Laboratories bolt sensors and other gear to a robot's back. The load must reach the frame, not the plastic cover over it.

- The part stands on the outer face of a 4.76 mm frame plate. An M6 × 10 countersunk screw comes through the plate from inside, and 5.4 mm of it projects.
- The outer end offers an M6 thread to the user, with at least 9 mm of depth left.
- The end should be 15 to 20 mm from the plate, so that common screws reach it.
- The cover has a hole in front of it, at least 15 mm across, for the user's screw or spacer. The part must not touch the cover.
- Four posts share an accessory of up to 5 kg.
- 800 a year.

Both ends need the same M6 thread on one axis, so the post is a round spacer tapped right through. It is turned from 6061 bar in one simple cycle, and a through thread is quicker to cut and clean than two blind ones. Either end can face the plate.

The length is 16 mm. The fixing screw takes 5.4 mm of it from inside, which leaves about 10.5 mm for the user's screw.

The outside is 14 mm, so the whole end face can be reached through the cover's hole and nothing touches. It also leaves 4 mm of wall outside the thread and a broad foot on the plate, so a sideways pull is taken by the face and not by the screw alone. Half-millimetre bevels at both ends remove the sharp rims. A quarter of 5 kg is a light load for this section.

The part in build123d (millimetres):

```python
"""Back post."""

import functools
import math
from build123d import *

def outline(*corners):
    """A face from corners (u, v) or (u, v, radius)."""
    points, edges, ends = [Vector(*c[:2]) for c in corners], [], []
    for k, corner in enumerate(corners):
        p, radius = points[k], corner[2] if len(corner) > 2 else 0
        a, b = (points[k - 1] - p).normalized(), (points[(k + 1) % len(points)] - p).normalized()
        half = math.radians(a.get_angle(b)) / 2
        run = radius / math.tan(half)
        ends.append((p + a * run, p + b * run))
        edges.append(Edge.make_three_point_arc(p + a * run, p + (a + b).normalized() * (radius / math.sin(half) - radius), p + b * run) if radius else None)
    lines = [Edge.make_line(a[1], b[0]) if (a[1] - b[0]).length > 1e-5 else None for a, b in zip(ends, ends[1:] + ends[:1])]
    return Face(Wire([e for pair in zip(edges, lines) for e in pair if e]))


def turned(points, plane=Plane.XY):
    """A profile of (radius, z) or (radius, z, fillet) turned about the plane's normal."""
    return plane * Solid.revolve(Plane.XZ * outline(*points), 360, Axis.Z)


def join(*solids):
    add(list(solids), clean=False)


def piece(function):
    """Each piece is built once, and given as its one solid."""
    @functools.cache
    @functools.wraps(function)
    def built(*sizes):
        solids = function(*sizes).solids()
        assert len(solids) == 1, f"{function.__name__} is {len(solids)} solids"
        return solids[0]
    return built


BACK_POST = 16
BACK_POST_PROFILE = [(3, 0), (6.5, 0), (7, 0.5), (7, BACK_POST - 0.5), (6.5, BACK_POST), (3, BACK_POST)]


@piece
def make_back_post():
    with BuildPart() as post:
        join(turned(BACK_POST_PROFILE))
    return post.part


result = make_back_post()
```
